- Locks a patient table by hand: half a turn frees or holds two studs.
- Datum: the shaft's middle. At 0° it faces away from the studs when shut.
- Blocks carry it in 20 mm bores from 143 to 187 mm on either side.
- Studs cross at ±165, their axes 17.3 mm from the shaft's. They are 23.4 mm thick there, with a neck of 14 mm whose groove has a 10.3 mm radius.
- Knobs with 20 mm blind bores sit from 187.6 to 236.6 mm at each end, held by M5 set screws at ±201.6, at 0°.
- A 6 mm cross pin at 138, along 90°, meets stops at shut and open.
- Sprung 3.5 mm balls press at 175 and −155, from −90°, and should click at both ends.
- Load: none in normal use; 16 kN from each stud if the table's main clamps fail.
- Wiped with disinfectant. 20 a year.

One round bar can be both bolt and release. Shut, its round side lies in the studs' necks and overlaps each stud by 4.4 mm. Half a turn on, a flat faces the stud instead. The flat lies 4.5 mm from the axis, which clears the 23.4 mm stud by 1.1 mm, and it is 26 mm long, 1.3 mm more than the stud at either end.

If the main clamps fail, 16 kN comes onto the shaft at each stud. The block's bore backs it right beside the stud, so it works as a key and hardly bends.

Stainless 303 withstands wiping and machines well. The bar is faced to 470 mm, then ground to 19.92 mm so that it turns in both bores with 0.08 mm of play.

Small flats, 12 mm long, give the set screws a seat. A 6 mm hole takes the cross pin, and two 2.5 mm dimples per ball, half a turn apart, make the clicks.

The part in CadQuery (millimetres):

```python
"""Lock shaft."""

import cadquery as cq

DOWEL_L = 20
LOCK_X = 165
LOCK_D = 20
LOCK_PLAY = 0.08
LOCK_L = 470
LOCK_BLOCK = (44, 76, 76)
LOCK_RANGE = 180
LOCK_PIN = (6, 30)
DETENT_X = 10
DETENT_HOLE = 2.5

KNOB_X = LOCK_X + LOCK_BLOCK[0] / 2 + 0.6
KNOB_SCREW = 14
LOCK_FLATS = [(x, way * z, width) for way in (-1, 1) for x, z, width in ((4.5, LOCK_X, 26), (9, KNOB_X + KNOB_SCREW, 12))]  # for the studs and the set screws
LOCK_PIN_Z = LOCK_X - LOCK_BLOCK[0] / 2 - DOWEL_L / 4
DETENTS = [(0, x + DETENT_X) for x in (-LOCK_X, LOCK_X)]


def make_lock_shaft():
    """Round, it lies in the studs' necks; half a turn on, its two flats let them go. A ball clicks in at each end."""
    shaft = cq.Workplane("XY").cylinder(LOCK_L, (LOCK_D - LOCK_PLAY) / 2).faces("|Z").edges().chamfer(1)
    for x, z, width in LOCK_FLATS:
        flat = cq.Workplane("XY", origin=(x, 0, z)).box(LOCK_D - x, 2 * LOCK_D, width, centered=(False, True, True))
        shaft = shaft.cut(flat)
    pin_hole = cq.Workplane("XZ", origin=(0, 0, LOCK_PIN_Z)).circle(LOCK_PIN[0] / 2).extrude(LOCK_D / 2, both=True)
    detents = cq.Workplane("XZ", origin=(0, -LOCK_D / 2, 0)).pushPoints(DETENTS).circle(DETENT_HOLE / 2).extrude(-2)
    return shaft.cut(pin_hole).cut(detents).cut(detents.rotate((0, 0, 0), (0, 0, 1), LOCK_RANGE))


result = make_lock_shaft()
```
